Six identical posts hold the upper deck of a robot's base above its bottom plate.

- Distance between the facing surfaces of the two plates: 142 mm.
- Each plate is 3 mm thick and has a 6.6 mm hole on the post's axis. Plates must come off separately for service.
- A 150 N knock high on the robot puts up to about 300 N of pull or push into one post, and 25 N sideways.
- Around the tightest post a cylinder of 25 mm diameter is free.
- Dry indoor use.
- 18,000 a year.

Length is the only size that the function fixes, so the post is plain 12 mm bright aluminium bar, faced to 142 mm. The bar's own surface stays as it is.

Both ends are tapped M6, which suits the 6.6 mm holes and lets either plate come off while the other holds the post. The thread is 15 mm deep in a 20 mm drilled hole, so a 16 mm screw through a 3 mm plate has 13 mm of thread, over twice its diameter, and does not touch bottom.

Twelve millimetres leaves a 3 mm wall round the thread. Held square at both ends, the post bends under 25 N × 71 mm = 1.8 N m, which is about 11 MPa at the tapped ends. The 300 N along the axis is small for an M6 thread. A 0.5 mm chamfer takes the burr off the faces.

CAD program (CadQuery, mm):

```python
"""Spacer post."""

import cadquery as cq

PLATE_Z = 70
PLATE_T = 3
PLATE_TOP = PLATE_Z + PLATE_T
DECK_Z = 215
POST_D = 12
END_TAP = {6: (5, 15, 20)}  # tap drill, depth of thread, depth of hole


def post(d, length, thread):
    """Round bar, tapped at both ends."""
    drill, tapped, deep = END_TAP[thread]
    bar = cq.Workplane("XY").circle(d / 2).extrude(length).edges("%CIRCLE").chamfer(0.5)
    for end in ("<Z", ">Z"):
        bar = bar.faces(end).workplane().cboreHole(drill, thread, tapped, deep)
    return bar


SPACER_POST = (POST_D, DECK_Z - PLATE_TOP, 6)

result = post(*SPACER_POST)
```
